In a toy's battery bay this contact joins two AA cells that lie side by side in opposite directions, 14.7 mm apart. One touches it with its plus pip, at least 1 mm high and 5.5 mm across at most. The other's flat end is reached through a coil spring, 5 mm outside and 0.5 mm in wire, which is soldered on. Measured from the midpoint between the cells' axes, on the bay's wall, the pocket is 24.3 mm wide, closed 3.6 mm above and open below, with a groove 0.6 mm wide at each side. Lips in front of it stand 1.9 mm off the wall, and a reversed cell's flat end must not touch the contact. A slot 2.7 mm wide pierces the wall 2.2 mm to the right of the middle, seen from the cells, from about 5.6 mm below upward. It carries up to 2 A and 6.5 N from each cell. 100,000 a year.

The coil spring does all the springing, so the link itself can be soft steel strip, 0.3 mm thick. It is stamped, then nickel-plated against corrosion and for good contact.

The plate is 24.1 mm wide and 10.6 mm high and slides up into the grooves with 0.1 mm to spare on each side. Two dimples, 0.9 mm high, face the cells. One meets the plus pip. Its top stands 1.2 mm off the wall, so it stays 0.7 mm behind the lips: a pip of 1 mm reaches it, a flat end does not. The other dimple is 3.9 mm across at its foot and centres the spring, whose inside is 4 mm.

A tag 2.4 mm wide, cut free within the plate by a slit of 0.5 mm, is straight while the link slides in. It is then bent back through the wall's slot, to lock the link without a screw or glue. Soft strip takes that bend, at an inner radius of 0.3 mm.

The tag is a tongue, 3.65 mm long, that points up from a bend line 5.6 mm below the cells' axes, and the plate reaches 7 mm below them to carry it. On the lower edge of a plate that reached only 5 mm, a straight tag would hang to 8.65 mm below the axes. The wall behind it is solid from 5.6 mm down, so its last 3 mm would be blocked. Pushed back, the tongue enters the open slot. Its underside then lies about 0.3 mm above the slot's lower end, which keeps the link from dropping out.

The model, in FreeCAD, has the tongue bent back:

```python
"""Inner link. From the midpoint between the cells' axes, on the wall, x runs across the bay, y up and z toward the cells."""

import math
import FreeCAD as App
import Part
from FreeCAD import Vector

CELL_PITCH = 14.7
STRIP, STRIP_RADIUS, STRIP_K, DIMPLE_D, DIMPLE_H = 0.3, 0.3, 0.38, 2.1, 0.9  # the contacts
CONTACT_ABOVE, TAG_OFFSET, TAG_WIDTH, TAG_LENGTH = 3.6, 2.2, 2.4, 3
CONTACT_ROWS = {"Inner": (4.7, 7, -1), "Outer": (5.7, 2.95, 1)}  # reach to each side of a cell's axis and below it; the tag is on the upper edge (1) or a tongue within the plate (-1)
TAG_BEND, TAG_SLIT = 5.6, 0.5  # the tongue's bend line below the axes, at the lower end of the wall's slot, and the slit that frees it


def tan(angle):
    return math.tan(math.radians(angle))


X, Z = Vector(1, 0, 0), Vector(0, 0, 1)


def peg(at, along, d, length, draft=0):
    """A round post or pin of diameter d at its start; it grows by the draft, or shrinks if that is negative."""
    if draft:
        return Part.makeCone(d / 2, d / 2 + length * tan(draft), length, Vector(*at), along)
    return Part.makeCylinder(d / 2, length, Vector(*at), along)


def contact_width(row, link):
    return 2 * CONTACT_ROWS[row][0] + CELL_PITCH * link


TAG_FLAT = math.pi / 2 * (STRIP_RADIUS + STRIP_K * STRIP) + TAG_LENGTH


def dimples(link):
    """Each takes a cell's pip, or centres a spring."""
    return [(side * CELL_PITCH / 2, 0) for side in (1, -1)] if link else [(0, 0)]


def contact_outline(row, link):
    """The plate, without its tag."""
    half, below = contact_width(row, link) / 2, CONTACT_ROWS[row][1]
    return [(half, -below), (half, CONTACT_ABOVE), (-half, CONTACT_ABOVE), (-half, -below)]


row = "Inner"
link = True
bent = True

way = CONTACT_ROWS[row][2]
tag_at = (-way * TAG_OFFSET, CONTACT_ABOVE if way > 0 else -TAG_BEND)  # the middle of its bend line; it points up from there
tag_x, tag_y = tag_at

outline = [Vector(x, y, 0) for x, y in contact_outline(row, link)]
contact = Part.Face(Part.makePolygon(outline + outline[:1])).extrude(Z * STRIP)
slot_width = TAG_WIDTH + 2 * TAG_SLIT
contact = contact.cut(Part.makeBox(slot_width, TAG_FLAT + TAG_SLIT, STRIP, Vector(tag_x - slot_width / 2, tag_y, 0)))

for x, y in dimples(link):
    contact = contact.fuse(peg((x, y, STRIP + DIMPLE_H), -Z, DIMPLE_D, DIMPLE_H, 45))
    contact = contact.cut(peg((x, y, DIMPLE_H), -Z, DIMPLE_D, DIMPLE_H, 45))

if bent:
    def tag_point(y, z):
        return Vector(tag_x - TAG_WIDTH / 2, tag_y + y, z - STRIP_RADIUS)

    def bend(r):
        middle = r * math.sqrt(0.5)
        return Part.Arc(tag_point(0, r), tag_point(middle, middle), tag_point(r, 0)).toShape()

    inner, outer = STRIP_RADIUS, STRIP_RADIUS + STRIP
    profile = Part.Wire([
        bend(inner),
        Part.LineSegment(tag_point(inner, 0), tag_point(inner, -TAG_LENGTH)).toShape(),
        Part.LineSegment(tag_point(inner, -TAG_LENGTH), tag_point(outer, -TAG_LENGTH)).toShape(),
        Part.LineSegment(tag_point(outer, -TAG_LENGTH), tag_point(outer, 0)).toShape(),
        bend(outer),
        Part.LineSegment(tag_point(0, outer), tag_point(0, inner)).toShape(),
    ])
    tag = Part.Face(profile).extrude(X * TAG_WIDTH)
else:
    tag = Part.makeBox(TAG_WIDTH, TAG_FLAT, STRIP, Vector(tag_x - TAG_WIDTH / 2, tag_y, 0))

result = contact.fuse(tag).removeSplitter()
Part.show(result)
```
